- Job: stop the piston of a 32 mm air cylinder quietly at each end of its stroke.
- Datum: the cover's flat inner face.
- The cover has a 21 mm neck through the middle, with a groove of 20 mm root, 0.9 mm wide, directly against the face.
- The piston's flat rim, from 22.2 mm outward, must first touch 2 mm from the face. Metal meets metal 1.2 mm later.
- Air enters round the outside, in a 32.8 mm relief, and must also get under a piston at rest, even at 0.1 MPa.
- Piston speed is up to 500 mm/s, with up to 804 N of push.
- Greased air with traces of oil.
- 3,000 a year.

A stop that must take blows, resist oil and stay put without glue suggests a moulded nitrile ring. I choose 90 Shore A, because the piston may sink only 1.2 mm. My estimate is 0.7 mm at 1 MPa and full speed, still to be tested.

The ring is 30 mm outside, which leaves 1.4 mm all round for incoming air, and 2 mm thick. At the back a bead of 20 mm bore, 0.8 mm thick, snaps into the neck's groove. Above it the bore opens to 21.6 mm, clear of the neck.

Four radial vents, 2.5 mm wide and 0.8 mm deep, lead air across the face to the piston's middle. They leave 281 mm² of rubber under the piston's flat rim, so 804 N gives 2.9 MPa.

The mould parts at the flat back, which keeps flash off the face that the piston meets.

CAD program (CadQuery, mm):

```python
"""Cushion."""

import cadquery as cq

BEAD_GROOVE_D = 20
CUSHION_OD, CUSHION_ID, CUSHION_H, CUSHION_BEAD_H = 30, 21.6, 2, 0.8
VENTS, VENT_W, VENT_DEPTH = 4, 2.5, 0.8  # let air under a seated piston

cushion = (
    cq.Workplane("XY")
    .circle(CUSHION_OD / 2)
    .extrude(CUSHION_H)
    .faces(">Z")
    .workplane()
    .cboreHole(BEAD_GROOVE_D, CUSHION_ID, CUSHION_H - CUSHION_BEAD_H)  # the bead snaps into the neck's groove
    .polarArray((CUSHION_OD + CUSHION_ID) / 4, 0, 360, VENTS)
    .rect(CUSHION_OD - BEAD_GROOVE_D, VENT_W)
    .cutBlind(-VENT_DEPTH)
)

result = cushion
```
